Two jaws of an underwater gripper close on each other in one plane; both should be the same piece. The datum is the gripper's centre line at the rear end of the slot that holds them, 12.9 mm wide. With the jaws shut, each turns on a 5 mm pin 15 mm out and 8 ahead, and is pulled by links on a 5 mm pin 10 mm out and 36 ahead. On each side of the jaw's mid-plane, links and spacers fill the space from 2.35 to 6.35 mm. The links are 10 mm wide and pull up to 980 N. The tips, about 95 mm from the pivot, grip with 100 N when shut and up to 190 N wide open, and must cross so that thin rope is held. Sea water; 200 a year.

The slot sets the thickness: 12.7 mm plate, milled in 6061. Steel is not needed, and weight at the bow would have to be trimmed out.

The links need their space on both faces, so a pocket on each side leaves a 4.7 mm web round the link pin. At 980 N the pin bears on it with 980 / (5 x 4.7) = 42 MPa. At the pivot the full thickness remains.

To cross, the tips reach about 8 mm past the centre line. From 88 mm ahead one half of the thickness is milled away to 0.15 mm beyond the mid-plane. The second jaw is the same piece turned over, and the tips pass with 0.3 mm between them. This thinned part is 6.2 mm thick and 9.7 mm wide at its narrowest root, about 15 mm behind the end of the tip. With 190 N there it sees 6 x 190 x 15 / (6.2 x 9.7²) = 29 MPa, far below the 240 MPa at which 6061-T6 yields.

Rounded teeth along the inner edge stop a rope or bar from sliding out. Four holes, 4.5 to 8 mm, lighten the broad part.

The part in FreeCAD (millimetres):

```python
"""Jaw. Drawn flat; the second jaw is the same piece turned over."""

import math

import FreeCAD as App
import Part
from FreeCAD import Vector

JAW_T = 12.7
JAW_PIVOT = (15, 8)
JAW_PIN = (10, 36)
PIN_D = 5
JAW = [(8, 1, 6.9), (22, 1, 6.9), (22, 16, 20), (29.5, 46, 60), (21, 82, 60), (-3, 109, 1.5), (-9, 106, 1.5), (0, 91, 4), (0, 79, 1),
       (5, 75, 2.5), (2, 70, 1), (6, 65, 2.5), (3, 60, 1), (7, 55, 2.5), (3.5, 48, 2), (3.5, 33, 4), (8, 22, 10)]
JAW_HOLES = [(21, 30, 4.5), (18.5, 52, 8), (16, 65, 7), (12, 77, 5.5)]
LINK_POCKET, FINGER_RELIEF = (16, 15, 43), (11, 88)  # x, and y from and to
TONGUE = 4.7


def outline(corners, z=0):
    """A polygon through (x, y) or (x, y, corner radius)."""
    points = [Vector(c[0], c[1], z) for c in corners]
    bends = []  # start, middle and end of each corner's arc, or the bare corner
    for i, corner in enumerate(corners):
        point = points[i]
        if len(corner) > 2 and corner[2]:
            radius = corner[2]
            back = (points[i - 1] - point).normalize()
            ahead = (points[(i + 1) % len(points)] - point).normalize()
            half = back.getAngle(ahead) / 2
            inward = (back + ahead).normalize()
            setback = radius / math.tan(half)
            bends.append((point + back * setback,
                          point + inward * (radius / math.sin(half) - radius),
                          point + ahead * setback))
        else:
            bends.append((point,))
    edges = []
    for i, bend in enumerate(bends):
        edges.append(Part.LineSegment(bends[i - 1][-1], bend[0]).toShape())
        if len(bend) == 3:
            edges.append(Part.Arc(*bend).toShape())
    return Part.Face(Part.Wire(edges))


def jaw_pockets():
    """The seat of a link, which both faces have, and the relief that lets the other jaw's tip pass, each with its floor."""
    x, low, high = LINK_POCKET
    return [([(-6, low), (x, low, 3.5), (x, high, 3.5), (-6, high)], TONGUE / 2),
            ([(-16, FINGER_RELIEF[1]), (*FINGER_RELIEF, 3.5), (FINGER_RELIEF[0], 116), (-16, 116)], -0.15)]


jaw = outline(JAW, -JAW_T / 2).extrude(Vector(0, 0, JAW_T))
for pocket, floor in jaw_pockets():
    jaw = jaw.cut(outline(pocket, floor).extrude(Vector(0, 0, JAW_T)))
seat, floor = jaw_pockets()[0]
jaw = jaw.cut(outline(seat, -floor - JAW_T).extrude(Vector(0, 0, JAW_T)))
for x, y, d in [*JAW_HOLES, (*JAW_PIVOT, PIN_D), (*JAW_PIN, PIN_D)]:
    jaw = jaw.cut(Part.makeCylinder(d / 2, 2 * JAW_T, Vector(x, y, -JAW_T)))

result = jaw.removeSplitter()
Part.show(result)
```
